A small plastic flap in front of a computer's disc drive is pushed open by the drive's tray, and must shut by itself when the tray goes back. It turns 90 degrees about a level axis, from upright to lying forward, where its weight pulls with 0.8 N·mm. The spring sits on a fixed pin on that axis, 2.2 mm in diameter and 4.4 mm long; behind it a fixed plate, 9.5 to 11.5 mm from the axis, has a window whose upper edge is 1.55 mm above the axis, and on the shut flap a pad 1.55 mm in front of the axis spans 1.5 to 2.5 mm below it. The rooms are dry, the tray should feel little resistance, and 60,000 are needed a year.

The spring must beat 0.8 N·mm with the flap open, and still press lightly when it is shut. A torsion coil of 0.3 mm stainless 301 wire does this: with the flap shut it has 10.25 turns on a mean diameter of 2.8 mm.

Its rate is E·d⁴ / (64·D·N) = 190,000 × 0.0081 / (64 × 2.8 × 10.25) = 0.84 N·mm per radian. Wound up by 70 degrees when shut, it gives 1.0 N·mm; at 160 degrees, with the flap open, 2.3. The wire then sees 32M / πd³, about 880 MPa before the curvature is counted, which hard-drawn spring wire stands.

The bore is 2.55 mm before fitting, 2.5 with the flap shut and about 2.4 with it open, so it stays free on the pin. The coil is 3.8 mm long over the wire. The 12 mm leg runs back through the window and presses up on its edge; the 2.4 mm leg presses on the pad.

The program draws the spring in its free shape: 10.06 turns on a mean diameter of 2.85 mm, with the legs 160 degrees apart. On the shut flap they sit 90 degrees apart, which gives the 70 degrees of wind-up. Made to that fitted shape, the spring would have no wind-up there and would not press the flap shut at all.

The part in CadQuery (millimetres):

```python
"""Flap spring. Torsion spring: the first leg presses up in the fixed plate's window, the second on the flap's pad below the axis.

Drawn in its free shape; once fitted, it is wound up by 70 degrees with the flap shut. The hinge axis is z, x points up and y to the front.
"""

import cadquery as cq

WIRE = 0.3
PRELOAD = 70  # degrees of wind-up with the flap shut
SHUT_R, SHUT_COILS = 1.4, 10.25  # the coil with the flap shut
COILS = SHUT_COILS - PRELOAD / 360
COIL_R = SHUT_R * SHUT_COILS / COILS  # the same length of wire, less wound
COIL_PITCH = 0.35
LEGS = (12, 2.4)

coil = cq.Wire.makeHelix(COIL_PITCH, COILS * COIL_PITCH, COIL_R).Edges()[0]
start, end = coil.startPoint(), coil.endPoint()
away = cq.Vector(-end.y, end.x, 0).normalized()  # the second leg runs on from the coil
path = cq.Wire.assembleEdges(
    [
        cq.Edge.makeLine(start - cq.Vector(0, LEGS[0], 0), start),
        coil,
        cq.Edge.makeLine(end, end + away * LEGS[1]),
    ]
)

spring = (
    cq.Workplane("ZX", origin=(COIL_R, -LEGS[0], 0))
    .circle(WIRE / 2)
    .sweep(path, transition="transformed")
)

result = spring
```
